To suit users of different height, the thigh of a walking trainer telescopes and is locked at three lengths, 40 mm apart. The inner tube is 45 × 25 mm with 2 mm walls, and the outer tube's wall, also 2 mm, lies against it. Two M8 screws, 12 mm long and 40 mm apart, enter through both walls from one side. Inside the inner tube they need threads at 15, 55, 95 and 135 mm from its lower end, where no hand or spanner reaches. The joint carries 1,250 N along the thigh and 90 N m of bending that pulls at the screws, and is reset by clinic staff for each new user. The trainer is used indoors, and 400 of these parts are needed a year.

Loose nuts can't be held inside the tube, and 2 mm of wall is too thin for threads that are used so often. One bar therefore carries all four threads and is welded into the inner tube. Any two neighbouring threads serve a setting, so four give three lengths.

The bar is 8 mm thick. The 12 mm screws pass 4 mm of wall and fill the remaining 8 mm, one full diameter of thread. Its length of 150 mm leaves 15 mm beyond the first and last hole. At 30 mm it is narrower than the 41 mm inside the tube, so it slides in easily from the open end.

Strength is no issue: 1,250 N on two screws is 625 N each, and the bending pulls one of them with at most 90/0.055 = 1.6 kN. S235 welds readily to the tube, and the bar is simply laser-cut, drilled and tapped flat.

The model, in CadQuery:

```python
"""Thigh nut bar. Welded into the slide; the two screws clamp both walls against it."""

import cadquery as cq


def box(w, h, wall, r):
    return {"type": "box", "w": w, "h": h, "wall": wall, "r": r}


SLIM_BOX = box(45, 25, 2, 4)
THIGH_SLIDE = (SLIM_BOX, 16, 240, 0, 0)  # measured down from the hip
THIGH_STEP, THIGH_STEPS, NUT_BAR = 40, 3, (150, 30, 8)  # three thigh lengths
THIGH_HOLES = [225 - k * THIGH_STEP for k in range(THIGH_STEPS + 1)]  # below the hip

result = (
    cq.Workplane("XY")
    .center(THIGH_SLIDE[2] - NUT_BAR[0] / 2, 0)
    .rect(*NUT_BAR[:2])
    .extrude(NUT_BAR[2])
    .edges("|Z")
    .fillet(2)
    .faces(">Z")
    .workplane(origin=(0, 0, 0))
    .pushPoints([(x, 0) for x in THIGH_HOLES])
    .hole(8)
)
```
